This is the stationary ring of a heavy roller bearing, 3,000 a year, working in gear oil up to 100 °C. It sits in a 225 mm H7 housing seat, 100 mm wide, against a shoulder with a 198 mm bore and an R2 fillet. Measure from mid-width, with the shoulder at +50 mm: two rows of 25 rollers, 23 mm in diameter and 35 mm long with R1 corners, lie from +5 to +40 and from -5 to -40. The set is 206.9 mm across and needs 0.1 mm of clearance. The ring must stop it at +40 under 10 kN of thrust but let it travel 6 mm the other way, where a spring ring, 1.5 mm thick and 211 mm outside with R0.5 edges, has its near face at -46. One roller can press with 140 kN. Oil arrives from a 6 mm housing hole at mid-width, at any angle, and must reach the space between the rows.

The rollers run directly on this ring, so it is 100Cr6, turned from tube, drilled, hardened to 61 HRC and ground. One plain 207 mm raceway lets both rows float.

The rib at +40 is 10 mm wide. Its 198 mm bore matches the shoulder and overlaps the rollers by 4.5 mm. A relief at its foot lets the grinding wheel finish both faces; it takes 1 mm of raceway, which the rollers' R1 corners don't use. Its R0.5 root avoids a sharp corner in the quench.

The open end has a 1.6 mm wide groove, 211 mm in diameter, for the spring ring.

Outside, a groove 12 mm wide and 2 mm deep collects oil at any angle. Three 4 mm holes come out 3 mm off mid-width, in the only strip that neither row covers during the float. Their 10° slant meets the groove's floor squarely.

A 5 mm lead-in at 15° and R2.5 corners ease fitting and clear the housing fillet.

The model, in FreeCAD:

```python
"""Outer ring."""

from math import radians, tan
import FreeCAD as App
import Part
from FreeCAD import Vector

OUTSIDE = 225  # ISO 15, for an H7 housing
WIDTH = 100
LEAD_IN = 5  # cone at each end of the seat
LEAD_ANGLE = 15
CORNER_R = 2.5  # clears the housing's R2 fillet
ROLLER_CORNER_R = 1
OUTER_RACE = 207
OUTER_RIB_D = 198
RIB_W = 10
FACE_CHAMFER = 0.7
RIB_CHAMFER = 0.3  # on the edge toward the rollers
RELIEF_W = ROLLER_CORNER_R  # grinding relief at the foot of the rib: the rolling face ends short of it
RELIEF_H = 1.5  # up the rib's face
RELIEF_ANGLE = 45  # into the raceway
RELIEF_LEAN = 3  # into the rib's face
RELIEF_R = 0.5
OIL_GROOVE_W = 12
OIL_GROOVE_DEPTH = 2
OUTER_HOLES = 3
OUTER_HOLE_D = 4
OUTER_HOLE_ANGLE = 105
OUTER_HOLE_SLANT = 10  # square to the oil groove's floor
FLOAT = 6  # travel of the rollers from the outer rib to the retaining ring
SNAP_GROOVE_D = 211
SNAP_GROOVE_W = 1.6
SNAP_R = 0.5  # the wire's edges and the groove's roots
FACE_Z = WIDTH / 2
RIB_Z = FACE_Z - RIB_W
SNAP_Z = -RIB_Z - FLOAT
OUTER_HOLE_Z = -FLOAT / 2  # middle of the strip of raceway that neither row reaches
LEAD_DROP = LEAD_IN * tan(radians(LEAD_ANGLE))
RELIEF_RAMP, RELIEF_SLOPE = 1 / tan(radians(RELIEF_ANGLE)), tan(radians(RELIEF_LEAN))
RELIEF_APEX = (RELIEF_W + RELIEF_H * RELIEF_SLOPE) / (RELIEF_RAMP - RELIEF_SLOPE)  # depth at which its flanks meet


def seat_outline(seat, wall):
    """A seat with a lead-in at each end. wall: 1 if the metal lies outside the seat, -1 if inside."""
    mouth, land = seat + wall * LEAD_DROP, FACE_Z - LEAD_IN
    return [(mouth, -FACE_Z), (seat, -land), (seat, land), (mouth, FACE_Z)]


def relief_outline(race, rib, wall, side):
    """From the raceway through the relief to a rib's face. side: 1 if the rib lies toward +z, -1 if toward -z."""
    start = rib - side * RELIEF_W
    return [(race, start), (race + wall * RELIEF_APEX, start + side * RELIEF_APEX * RELIEF_RAMP), (race - wall * RELIEF_H, rib)]


def outer_holes():
    """Where the outer oil holes meet the raceway, with z pointing out along each."""
    return [App.Placement(Vector(0, 0, 0), App.Rotation(Vector(0, 0, 1), OUTER_HOLE_ANGLE + i * 360 / OUTER_HOLES))
            * App.Placement(Vector(OUTER_RACE / 2, 0, OUTER_HOLE_Z), App.Rotation(Vector(0, 1, 0), 90 - OUTER_HOLE_SLANT))
            for i in range(OUTER_HOLES)]


def circular_edges(shape, radius):
    """The circular edges of a shape that have the given radius."""
    return [e for e in shape.Edges
            if isinstance(e.Curve, Part.Circle) and abs(e.Curve.Radius - radius) < 1e-3]


seat, race, rib = OUTSIDE / 2, OUTER_RACE / 2, OUTER_RIB_D / 2
section = [
    *seat_outline(seat, -1),
    (rib + FACE_CHAMFER, FACE_Z), (rib, FACE_Z - FACE_CHAMFER),
    (rib, RIB_Z + RIB_CHAMFER), (rib + RIB_CHAMFER, RIB_Z),
    *reversed(relief_outline(race, RIB_Z, 1, 1)),
    (race, -FACE_Z + FACE_CHAMFER), (race + FACE_CHAMFER, -FACE_Z),
]
outline = Part.makePolygon([Vector(x, 0, z) for x, z in section + section[:1]])
ring = Part.Face(outline).revolve(Vector(0, 0, 0), Vector(0, 0, 1), 360)
ring = ring.makeFillet(CORNER_R, circular_edges(ring, seat - LEAD_DROP))
ring = ring.makeFillet(RELIEF_R, circular_edges(ring, race + RELIEF_APEX))

groove_start = Vector(seat, 0, -OIL_GROOVE_W / 2)
groove_end = Vector(seat, 0, OIL_GROOVE_W / 2)
groove_outline = Part.Wire([
    Part.Arc(groove_start, Vector(seat - OIL_GROOVE_DEPTH, 0, 0), groove_end).toShape(),
    Part.LineSegment(groove_end, groove_start).toShape(),
])
oil_groove = Part.Face(groove_outline).revolve(Vector(0, 0, 0), Vector(0, 0, 1), 360)

# groove for the retaining ring
snap_groove = Part.makeCylinder(SNAP_GROOVE_D / 2, SNAP_GROOVE_W, Vector(0, 0, SNAP_Z - SNAP_GROOVE_W))
snap_groove = snap_groove.makeFillet(SNAP_R, circular_edges(snap_groove, SNAP_GROOVE_D / 2))
ring = ring.cut(oil_groove).cut(snap_groove)

for place in outer_holes():
    hole = Part.makeCylinder(OUTER_HOLE_D / 2, OUTSIDE - OUTER_RACE, Vector(0, 0, -(OUTSIDE - OUTER_RACE) / 2))
    hole.Placement = place * hole.Placement
    ring = ring.cut(hole)

result = ring
Part.show(result)
```
